- Takes the drive of a robot mower's wheel from the second gear to the output gear; 85 rpm, both ways, 1.1 N m peak.
- Datum: underside of its large toothing, z 0, on its own axis.
- Driven by a pinion 21.6 mm away: 12 teeth, module 0.9, 20°, shifted outward by 0.3 module, z −0.8 to 5.7. Ratio 3:1.
- Drives a wheel 30 mm away on the opposite side: 36 teeth, module 1.25, shifted inward by 0.3 module, z 5.5 to 13.2. Ratio 3:1.
- Another wheel turns beneath, with its top at z −0.8.
- Runs on a fixed 4 mm steel pin. It stands on a washer 9 mm across and 0.8 mm thick, whose underside is at z 0.9. A boss above has its face at z 13.6; end play 0.4 mm.
- Greased once for life. 60,000 a year.

The large wheel sees 1.1 N m at 16.2 mm, or 68 N. On a 4.5 mm face of module 0.9 that is about 51 MPa, too near the yield of acetal. Sintered steel has ample reserve.

Both toothings are pressed in one piece, so nothing can slip between them. The 36-tooth wheel is a flat disc, and the 12-tooth pinion stands on it up to z 13.2, which leaves the end play. Both have straight sides, and the upper is the smaller, so the press can form them with stepped punches. A 0.2 mm bevel fills the corner at the pinion's foot.

The washer lies higher than the wheel's underside, so a pocket 1.7 mm deep takes it in with 0.3 mm of room all round. This keeps the wheel low and clear of the output gear. The bore is 4.1 mm and pressed to size; oil in the pores helps the grease.

The part in CadQuery (millimetres):

```python
"""Third gear. It has a shallow pocket below for its thrust washer"""

from math import acos, cos, pi, radians, sin, tan
import cadquery as cq

WHEEL_MODULE, WHEEL_TEETH, WHEEL_Z, WHEEL_FACE = 0.9, 36, 13.3, 4.5  # teeth, underside, face width
WHEEL_BACKLASH, WHEEL_DEDENDUM = 0.06, 1.25  # in modules
PINION_MODULE = 1.25
PINION_TEETH = 12
PRESSURE_ANGLE = 20
SHIFT = 0.3  # pinions outward, wheels inward
PINION_BACKLASH, PINION_DEDENDUM, ROOT_ROUND = 0.14, 1.45, 0.55  # in modules; tips and round roots still pass when the centres are 0.16 mm short, and more in the later stages
WASHER_D, WASHER_T = 9, 0.8
AXLE_D, AXLE_SEAT, PINION_TOP = 4, 14.2, 26.5
BORE_PLAY = 0.1
PINION_FOOT = 0.2
WASHER_ROOM = 0.3


def gear_outline(z, module, teeth, shift, backlash, dedendum, first, addendum=1):
    """Involute teeth with full round roots. first: the angle of the first tooth's middle, in pitches."""
    alpha, pitch, r = radians(PRESSURE_ANGLE), 2 * pi / teeth, module * teeth / 2
    base, tip, root = r * cos(alpha), r + module * (addendum + shift), r - module * (dedendum - shift)
    start = max(base * 1.002, root + ROOT_ROUND * module)

    def half_tooth(radius):
        roll = acos(base / radius)
        return (pi / 2 + 2 * shift * tan(alpha) - backlash) / teeth + tan(alpha) - alpha - tan(roll) + roll

    def point(radius, angle):
        return radius * cos(angle), radius * sin(angle)

    radii = [start + (tip - start) * (i / 4) ** 1.5 for i in range(5)]
    outline = cq.Workplane("XY", origin=(0, 0, z)).moveTo(*point(start, first * pitch - half_tooth(start)))
    for middle in ((first + k) * pitch for k in range(teeth)):
        rise, fall = ([point(q, middle + side * half_tooth(q)) for q in radii] for side in (-1, 1))
        outline = (
            outline.spline(rise[1:], includeCurrent=True)
            .threePointArc(point(tip, middle), fall[-1])
            .spline(fall[-2::-1], includeCurrent=True)
            .threePointArc(point(root, middle + pitch / 2), point(start, middle + pitch - half_tooth(start)))
        )
    return outline.close()


# A sintered wheel with the next stage's pinion on top; its origin is the wheel's underside
height = PINION_TOP - WHEEL_Z
wheel = gear_outline(
    0, WHEEL_MODULE, WHEEL_TEETH, -SHIFT, WHEEL_BACKLASH, WHEEL_DEDENDUM, 0.5
).extrude(WHEEL_FACE)
pinion = gear_outline(
    WHEEL_FACE, PINION_MODULE, PINION_TEETH, SHIFT, PINION_BACKLASH, PINION_DEDENDUM, 0
).extrude(height - WHEEL_FACE)
gear = wheel.union(pinion)

# the pinion's foot is the inner outline of the wheel's upper face
foot = gear.faces("+Z").faces("<Z").val().innerWires()[0]
gear = gear.newObject(foot.Edges()).chamfer(PINION_FOOT)
gear = gear.cut(cq.Workplane("XY").circle((AXLE_D + BORE_PLAY) / 2).extrude(height))

depth = AXLE_SEAT + WASHER_T - WHEEL_Z
pocket_r = WASHER_D / 2 + WASHER_ROOM
pocket = cq.Solid.makeCone(pocket_r + depth * tan(radians(10)), pocket_r, depth)

result = gear.cut(cq.Workplane(obj=pocket))
```
